Wanted: a foot for the leg of a folding music stand, 40,000 a year.

The leg ends in two steel bars lying flat together: 16 mm wide, 6 mm thick in all, with the tip rounded across its width. The width lies in the upright plane in which the leg leans. Taking the floor as datum, the tip's end is 38 mm up and the leg leans 33.5 degrees from vertical, running outward as it goes down. Players set the column plumb by sliding the leg's collar, so that angle changes by a few degrees.

The foot carries up to 150 N. It must grip on hard floors without marking them, work on carpet, and stay on the leg when the stand is dragged or packed. It should go on by hand, with no tools and no extra parts.

Rubber gives the grip, and its stretch can hold the foot on the leg, so one moulding does both jobs. It must be a non-marking grade: common rubber, filled with carbon black, can streak hard floors.

The pocket is 15.2 × 5.2 mm for a 16 × 6 mm tip, 0.8 mm under size each way. It covers about 33 mm of the bars and follows their lean. A slide forms it in the mould. Below the tip, about 37 mm of solid rubber stand on the floor, so the steel can't cut through to the floor. The thin place is on the outside, beside the tip: about 2.7 mm of rubber, so the bars' ends must be free of burrs.

The sole has a flat only some 8 mm long, between a 25 mm radius on the column's side and an 11 mm radius outside. As the leg's angle changes, the foot rolls a little and still stands on rubber, not on an edge.

The body is 22 mm thick, 8 mm a side more than the bars. Its sides have 2° of draft and 3 mm rounded edges.

The model, in FreeCAD:

```python
"""Foot. x points away from the column and y up from the floor."""

from math import acos, degrees, radians, sin, tan

import FreeCAD as App
import Part
from FreeCAD import Vector

SOCKET_TOP = 235
COLLAR_H = 20
LOW_PIVOT_Z, TOP_PIVOT_Z, PIVOT_R = SOCKET_TOP + COLLAR_H / 2, 405, 32
LEG_W = 16
LEG_T = 3
KNEE = 176
LEG_L = 432
STAY_L = 98
PIVOT_SPAN = TOP_PIVOT_Z - LOW_PIVOT_Z
LEG_ANGLE = acos((PIVOT_SPAN**2 + KNEE**2 - STAY_L**2) / (2 * PIVOT_SPAN * KNEE))
FOOT_R, FOOT_T, FOOT_GRIP = 280, 22, 0.8
FOOT_EDGE = [(22.5, 0, 11), (-12, 0, 25), (-28, 14, 10), (-36, 61, 5), (-10, 70, 6)]
Z = Vector(0, 0, 1)


def outline(corners, z=0, inset=0):
    """A wire through (x, y) corners at height z, moved in by inset; the third number rounds that corner."""
    points = [Vector(x, y, z) for x, y, _ in corners]
    arcs = []
    for i, point in enumerate(points):
        radius = corners[i][2]
        back = (points[i - 1] - point).normalize()
        ahead = (points[(i + 1) % len(points)] - point).normalize()
        inward = (back + ahead).normalize()
        half_angle = back.getAngle(ahead) / 2
        center = point + inward * (radius / sin(half_angle))
        start = (point + back * (radius / tan(half_angle)) - center).normalize()
        end = (point + ahead * (radius / tan(half_angle)) - center).normalize()
        r = radius - inset
        arcs.append((center + start * r, center - inward * r, center + end * r))
    edges = []
    for arc, following in zip(arcs, arcs[1:] + arcs[:1]):
        edges.append(Part.Arc(*arc).toShape())
        edges.append(Part.LineSegment(arc[2], following[0]).toShape())
    return Part.Wire(edges)


LEG_PLACE = App.Placement(
    Vector(PIVOT_R, TOP_PIVOT_Z, 0), App.Rotation(Z, degrees(LEG_ANGLE) - 90)
)  # in the upright plane of a leg
FOOT_SOCKET = App.Placement(Vector(-FOOT_R, 0, 0), App.Rotation()) * LEG_PLACE


def foot_pocket():
    r = (LEG_W - FOOT_GRIP) / 2
    t = LEG_T - FOOT_GRIP / 2
    x0 = LEG_L - 50 - (100 + FOOT_GRIP) / 2
    x1 = LEG_L - 50 + (100 + FOOT_GRIP) / 2
    slot = Part.Wire([
        Part.LineSegment(Vector(x0, -r, -t), Vector(x1, -r, -t)).toShape(),
        Part.Arc(Vector(x1, -r, -t), Vector(x1 + r, 0, -t), Vector(x1, r, -t)).toShape(),
        Part.LineSegment(Vector(x1, r, -t), Vector(x0, r, -t)).toShape(),
        Part.Arc(Vector(x0, r, -t), Vector(x0 - r, 0, -t), Vector(x0, -r, -t)).toShape(),
    ])
    pocket = Part.Face(slot).extrude(Vector(0, 0, 2 * t))
    pocket.Placement = FOOT_SOCKET
    return pocket


top = Vector(*FOOT_EDGE[-1][:2], 0)
along = (top - Vector(*FOOT_EDGE[-2][:2], 0)).normalize()
down = along.cross(Z)
shoulders = []
for side in (1, -1):
    corners = [
        top - along * 50 + Z * z + down * depth
        for z, depth in [(side * 6, -1), (side * 13, -1), (side * 13, 12)]
    ]
    shoulders.append(Part.Face(Part.makePolygon(corners + corners[:1])).extrude(along * 100))

# rim of the sole
rim = Part.makeCylinder(1.8, FOOT_T - 6, Vector(-28.5, 21, -(FOOT_T - 6) / 2))

edge = FOOT_EDGE[::-1]  # counterclockwise
half = Part.makeLoft(
    [outline(edge), outline(edge, FOOT_T / 2, FOOT_T / 2 * tan(radians(2)))],
    True,  # solid
    True,  # ruled
)
half = half.makeFillet(3, [e for e in half.Edges if e.BoundBox.ZMin > FOOT_T / 2 - 0.1])

foot = half.fuse(half.mirror(Vector(0, 0, 0), Z))
for shoulder in shoulders:
    foot = foot.cut(shoulder)
foot = foot.fuse(rim).cut(foot_pocket()).removeSplitter()

result = foot
Part.show(result)
```
